Toothed pulley for a small linear axis with a 15 mm wide HTD 5M belt.

Requirements:
- One turn moves the belt 95 mm.
- Shaft: 14 h6 seat with a 5 × 5 × 16 key set 3 deep. The shaft's bearing seats, 12 mm, pass through the bore first. A collar stops the pulley 9.5 mm from the belt's middle; it must also be fixed along the shaft.
- Screw heads stand 10 mm from the belt's middle on both sides, and the pulley must clear them.
- Two separate steel side discs keep the belt on: bore 23.1, 0.8 thick at the bore. The pulley carries them permanently, without loose parts.
- Torque up to 4 N m; belt load across the shaft up to 840 N; 630 rpm.
- Nothing may stand up into the belt's teeth.
- 3,000 a year, used indoors.

Travel of 95 mm at 5 mm pitch means 19 teeth, 29.1 over the tips. Drawn 6061 bar with these teeth exists, so I saw it to length and turn only the ends and the bore. No teeth are cut.

The toothed face is 16.4 wide, 1.4 more than the belt. At each end a 23 mm seat takes a side disc of 0.8, and the last 0.5 is swaged over it. The tooth roots are 24.8 across, so the disc rests against metal all round. The total is 19 mm, which puts both ends at 9.5, clear of the screw heads.

The bore is 14 H7 with a broached keyway. At 4 N m the key carries 4 / 0.007 = 570 N, about 26 MPa on the 22 mm² that bears in the hub.

Two M3 set screws hold it along the shaft, one on the key and one on the shaft. Both go in at the bottom of a tooth groove and, being 3 mm long, end below the belt's teeth.

The model, in CadQuery:

```python
"""Pulley."""

import math
import cadquery as cq

SIDES = (-1, 1)
LEAD_IN = 0.4  # chamfer at the mouth of a seat
BELT_PITCH = 5
BELT_LAND = 0.57
PULLEY_TEETH = 19
LEAD = PULLEY_TEETH * BELT_PITCH
PITCH_R = LEAD / (2 * math.pi)
PULLEY_R = PITCH_R - BELT_LAND
GROOVE_W, GROOVE_DEPTH, GROOVE_TIP_R = 3.1, 2.16, 0.45  # round-bottomed HTD form with straight flanks
PULLEY_FACE, PULLEY_BORE = 16.4, 14  # H7; it passes freely over the bearing seats
FLANGE_T = 0.8
FLANGE_SEAT_D = 23
SWAGE_W, SWAGE_H = 0.5, 0.5  # the lip that is swaged over each flange
PULLEY_L = PULLEY_FACE + 2 * (FLANGE_T + SWAGE_H)
SET_SCREW_GROOVES = (0, 5)
KEY_W = 5
KEY_IN_HUB = 2.3


def pulley_teeth():
    """The toothed rim; each groove is the inner half of a slot centred on the rim."""
    grooves = (
        cq.Workplane("XY")
        .polarArray(PULLEY_R, 0, 360, PULLEY_TEETH)
        .slot2D(2 * GROOVE_DEPTH, GROOVE_W)
        .extrude(PULLEY_FACE, both=True)
    )
    return (
        cq.Workplane("XY")
        .circle(PULLEY_R)
        .extrude(PULLEY_FACE / 2, both=True)
        .cut(grooves)
        .edges("|Z")
        .filter(lambda e: math.hypot(e.Center().x, e.Center().y) > PULLEY_R - 0.01)
        .fillet(GROOVE_TIP_R)
    )


SET_SCREW_ANGLES = [groove * 360 / PULLEY_TEETH for groove in SET_SCREW_GROOVES]


def pulley_blank():
    """The pulley before its flanges are swaged on. The keyway and the first groove face +x."""
    hub = cq.Workplane("XY").circle(FLANGE_SEAT_D / 2).extrude(PULLEY_L / 2, both=True)
    bore = cq.Workplane("XY").circle(PULLEY_BORE / 2).extrude(PULLEY_L, both=True)
    keyway = cq.Workplane("XY").box(
        PULLEY_BORE / 2 + KEY_IN_HUB, KEY_W, PULLEY_L, centered=(False, True, True)
    )
    pulley = (
        pulley_teeth()
        .union(hub)
        .cut(bore)
        .edges("%CIRCLE")
        .filter(lambda e: math.isclose(e.radius(), PULLEY_BORE / 2))
        .chamfer(LEAD_IN)
        .cut(keyway)
    )
    set_screw = cq.Workplane("YZ").circle(3 / 2).extrude(PULLEY_R)
    for angle in SET_SCREW_ANGLES:
        pulley = pulley.cut(set_screw.rotate((0, 0, 0), (0, 0, 1), angle))
    return pulley


seat = FLANGE_SEAT_D / 2
# the swaged lips
lips = (
    cq.Workplane("XZ")
    .pushPoints([(seat + SWAGE_W / 2, side * (PULLEY_L - SWAGE_H) / 2) for side in SIDES])
    .rect(SWAGE_W, SWAGE_H)
    .revolve(360, (0, 0, 0), (0, 1, 0))
)
# the rings that the swaging tool leaves
rings = (
    cq.Workplane("XZ")
    .pushPoints([(seat - 2 * SWAGE_W, side * PULLEY_L / 2) for side in SIDES])
    .polygon(4, 2 * SWAGE_H)
    .revolve(360, (0, 0, 0), (0, 1, 0))
)

result = pulley_blank().union(lips).cut(rings)
```
